This is the rear wall of a welded box column under a machine's bridge. The column's two side plates stand 496 mm apart inside; its foot and cap plates are 1149 mm apart. Take the foot plate's top face and the column's middle as datum.

Three M20 hex bolts hold this side of the foot, at 0 and 188 mm either side of the middle, 46 mm inside the wall. They are put in and tightened from behind. A horizontal plate closes the bolt space at 125 mm; the next one starts at 640 mm.

Between those two, fitters need both arms inside to lay cables. A 360 x 460 mm cover closes that opening, its middle 391 mm up, with six M6 screws at 166 mm either side and at 210 mm pitch in height. The bridge's drive puts about 1.5 kN of sideways shear into this wall; stiffness counts more than strength. 80 a year.

One flat plate, 496 x 1149 mm, laser cut in 12 mm S235, fits between the side plates and is welded in. All its openings come from the same cut.

At the foot, three pockets 120 mm wide and 112 high let a spanner swing on the M20 heads. The outer two run out to the plate's edges, because the bolts sit only 60 mm from the side plates. Two legs, 68 mm wide, stay between the pockets and carry the wall down to the foot.

The service opening is 300 x 400 mm with 30 mm corners, from 191 to 591 mm, so it clears both horizontal plates. Its cover overlaps it by 30 mm all round and screws into six tapped M6 holes. Beside the opening 98 mm of plate remains on each side. At 1.5 kN the shear there is 1500/(2 x 98 x 12), about 0.6 MPa, so strength is no concern; what the opening costs in stiffness is to be measured.

The part in build123d (millimetres):

```python
"""Column back."""

from build123d import *

PLATE = 12
THICK = 25
MILLED = 3
FLANGE = THICK - MILLED


def grid(xs, ys):
    return [(x, y) for x in xs for y in ys]


def row(pitch, count):
    return [pitch * (k - (count - 1) / 2) for k in range(count)]


COLUMN_W = 520
PEDESTAL = 465
COLUMN_Z, COLUMN_TOP = PEDESTAL + FLANGE, 1680
COLUMN_H, COLUMN_INSIDE = COLUMN_TOP - COLUMN_Z - 2 * FLANGE, COLUMN_W - 2 * PLATE
POCKET_W = 120
POCKET_H = 112
POCKETS = row((COLUMN_INSIDE - POCKET_W) / 2, 3)
SERVICE_Z = 900
SERVICE_WINDOW = (300, 400)
SERVICE_SCREWS = grid((-166, 166), row(210, 3))
CUT = Mode.SUBTRACT
HIGH = (Align.CENTER, Align.CENTER, Align.MAX)
STANDING = (Align.CENTER, Align.MIN)


def top(z):
    return Plane.XY.offset(z)


def shifted(points, dx=0, dy=0):
    return [(x + dx, y + dy) for x, y in points]


def bore(face, d, depth, points=((0, 0),)):
    with Locations(*[face.location * Pos(x, y) for x, y in points]):
        Cylinder(d / 2, depth, align=HIGH, mode=CUT)


def make_column_front():
    with BuildPart() as front:
        with BuildSketch():
            Rectangle(COLUMN_INSIDE, COLUMN_H, align=STANDING)
            with Locations(*grid(POCKETS, (0,))):
                Rectangle(POCKET_W, POCKET_H, align=STANDING, mode=CUT)
        extrude(amount=PLATE)
    return front.part


height = SERVICE_Z - COLUMN_Z - FLANGE
with BuildPart() as back:
    add(make_column_front())
    with BuildSketch():
        with Locations((0, height)):
            RectangleRounded(*SERVICE_WINDOW, 30)
    extrude(amount=PLATE, mode=CUT)
    bore(top(PLATE), 6, PLATE, shifted(SERVICE_SCREWS, 0, height))

result = back.part
```
